A free-standing touch-screen console has a 10 mm steel foot plate and a column of two tubes, one inside the other. We need the piece that joins them, ten a year.

The foot has four Ø6.6 holes on a 54 mm circle, with M6 × 20 screws from below, and a central Ø38 cable hole whose rubber grommet stands 1 mm up, Ø39.2. The outer tube is Ø50 × 2 and is fixed for good. The inner one is Ø38 × 2 and only slides in; it must come to rest 32 mm above the foot when its clamp is slack. Two leads of 6 and 7 mm run up the middle. A push on the desk tips the console at about 40 N m, so no more than that arrives here. Visitors see the piece, and cleaners wipe it.

One turned piece can be socket, shoulder and cable way at once. I take solid Ø85 round bar of 304, so the outer tube can be welded in, and drill it through; hollow bar this thick is stocked with bores of about 45 mm and more, too wide for the ledge. The socket is Ø50.2 and 40 mm deep. Its floor lies 32 mm above the foot and has a Ø32 hole, which leaves a ledge wide enough for both tubes: the Ø50 stands on it, and the Ø38 comes to rest on it when its clamp is slack.

The Ø32 hole passes both leads easily. It widens to Ø40 in the lowest 10 mm, to clear the grommet.

Four M6 threads, 12 mm deep, take the screws, which reach 10 mm in. At 40 N m the most loaded screw pulls only about 400 N. The outside is a barrel, 72 mm high and Ø82 at its fullest, near the socket's floor. It narrows to Ø62 at the top, so the eye runs on into the column. A flat ring 6 mm wide is left there round the tube; the weld fills its inner corner and must be dressed to a hollow, so that a cloth can follow it. At the foot the barrel draws in to Ø68, and the corner under it stays: cleaners must wipe it out with the cloth's edge.

CAD program (FreeCAD, mm):

```python
"""Column base."""

import math

import FreeCAD as App
import Part
from FreeCAD import Vector

BULB_D = 82
BULB_H = 72
COLUMN_D = 50
Z = Vector(0, 0, 1)
PITCH = {3: 0.5, 4: 0.7, 5: 0.8, 6: 1, 8: 1.25, 10: 1.5, 16: 2}


def sin(a):
    return math.sin(math.radians(a))


def cos(a):
    return math.cos(math.radians(a))


def polar(r, a, z=0):
    return Vector(r * cos(a), r * sin(a), z)


def circle_of(d, count, first=0, z=0):
    return [polar(d / 2, first + 360 * k / count, z) for k in range(count)]


def half_section(points):
    """A lathe section from (radius, z) points; (radius, z, R) is reached by an arc, counter-clockwise if R is positive."""
    edges = []
    for a, b in zip(points, points[1:] + points[:1]):
        start, end = Vector(a[0], 0, a[1]), Vector(b[0], 0, b[1])
        if len(b) > 2:
            chord = end - start
            rise = abs(b[2]) - math.sqrt(b[2]**2 - chord.Length**2 / 4)
            outward = Vector(chord.z, 0, -chord.x) * (math.copysign(rise, b[2]) / chord.Length)
            edges.append(Part.Arc(start, (start + end) * 0.5 + outward, end).toShape())
        else:
            edges.append(Part.LineSegment(start, end).toShape())
    return Part.Face(Part.Wire(edges))


def drill(part, places, d, depth, way=-Z, tip=False):
    """The part with holes; a blind one may end in the drill's point."""
    for at in places:
        part = part.cut(Part.makeCylinder(d / 2, depth, at, way))
        if tip:
            part = part.cut(Part.makeCone(tip / 2, 0, 0.18 * tip, at + way * depth, way))
    return part


def tap(part, places, d, depth, drilled, way=-Z):
    """Blind threads at their major diameter, with the core hole beyond them."""
    part = drill(part, places, d, depth, way)
    return drill(part, places, d - PITCH[d], drilled, way, tip=d - PITCH[d])


def barrel(end, d, high):
    """The arc radius of a barrel with these end and middle diameters."""
    rise = (d - end) / 2
    return (high**2 / 4 + rise**2) / (2 * rise)


BULB = [(20, 0), (BULB_D / 2 - 7, 0), (BULB_D / 2 - 10, BULB_H, barrel(BULB_D - 17, BULB_D, BULB_H)), (COLUMN_D / 2 + 0.1, BULB_H), (COLUMN_D / 2 + 0.1, BULB_H - 40), (16, BULB_H - 40), (16, 14), (20, 10)]
BULB_SCREWS = circle_of(54, 4)


def make_column_base():
    p = half_section(BULB).revolve(Vector(0, 0, 0), Z, 360)
    return tap(p, BULB_SCREWS, 6, 12, 16, Z)


result = make_column_base()
Part.show(result)
```
